A lift cylinder stands upright with its top in a half-round seat. It needs a keeper on the open side. Datum: the cylinder's axis, forward being the open side.

- The barrel is 65 mm across at the seat and widens to 70 mm 25 mm higher up, so nothing can be lowered over it.
- The seat is in a 20 mm plate whose top carries the keeper. It has M8 threads 14 mm behind the axis, 48 mm to each side.
- Chain nuts, 28 mm across, stand 45 mm behind the axis and 65 mm to each side.
- A moving bracket passes in front, as close as 47 mm to the axis.
- Side force to hold: 0.6 kN, 2% of the ram's push.
- The keeper comes off when the cylinder is changed. 300 a year.

Because the barrel is thicker above, the keeper has to slide on from the front. That makes it a U: a half ring with a 65.6 mm opening and straight inner sides, 0.3 mm clear of the barrel all round.

The ring's outer radius is 42 mm, which leaves 5 mm to the passing bracket. At the front the ring is 9.2 mm wide and 8 mm thick. Even if half of the 0.6 kN acted at the full 37 mm radius, it would see about 100 MPa, so S235 is enough.

Two ears reach 60 mm to each side and carry 9 mm holes over the M8 threads. They end 26 mm behind the axis, about 5 mm short of the chain nuts.

The shape is flat, so it is laser-cut in one pass, tumbled and coated. Two screws release it.

CAD program (CadQuery, mm):

```python
"""Cylinder yoke."""

import cadquery as cq

CLEAR = {4: 4.5, 5: 5.5, 6: 6.6, 8: 9, 10: 11}  # ISO 273 clearance holes
BARREL_D = 65
CLAMP_T, CLAMP_R, CLAMP_HOLES = 8, 42, [(-14, -48), (-14, 48)]

inside = BARREL_D / 2 + 0.3

# U-shaped opening for the barrel
opening = (
    cq.Workplane("XY")
    .moveTo(0, inside)
    .lineTo(-2 * CLAMP_R, inside)
    .lineTo(-2 * CLAMP_R, -inside)
    .lineTo(0, -inside)
    .threePointArc((inside, 0), (0, inside))
    .close()
    .extrude(CLAMP_T)
)

clamp = (
    cq.Workplane("XY")
    .center((-26 + 4) / 2, 0)
    .rect(4 + 26, 2 * (CLAMP_HOLES[1][1] + 12))
    .extrude(CLAMP_T)
    .edges("|Z and <X")
    .fillet(5)
    .edges("|Z and >X")
    .fillet(8)
    .union(cq.Workplane("XY").circle(CLAMP_R).extrude(CLAMP_T))
    .cut(opening)
    .faces(">Z")
    .workplane(origin=(0, 0, 0))
    .pushPoints(CLAMP_HOLES)
    .hole(CLEAR[8])
)

result = clamp
```
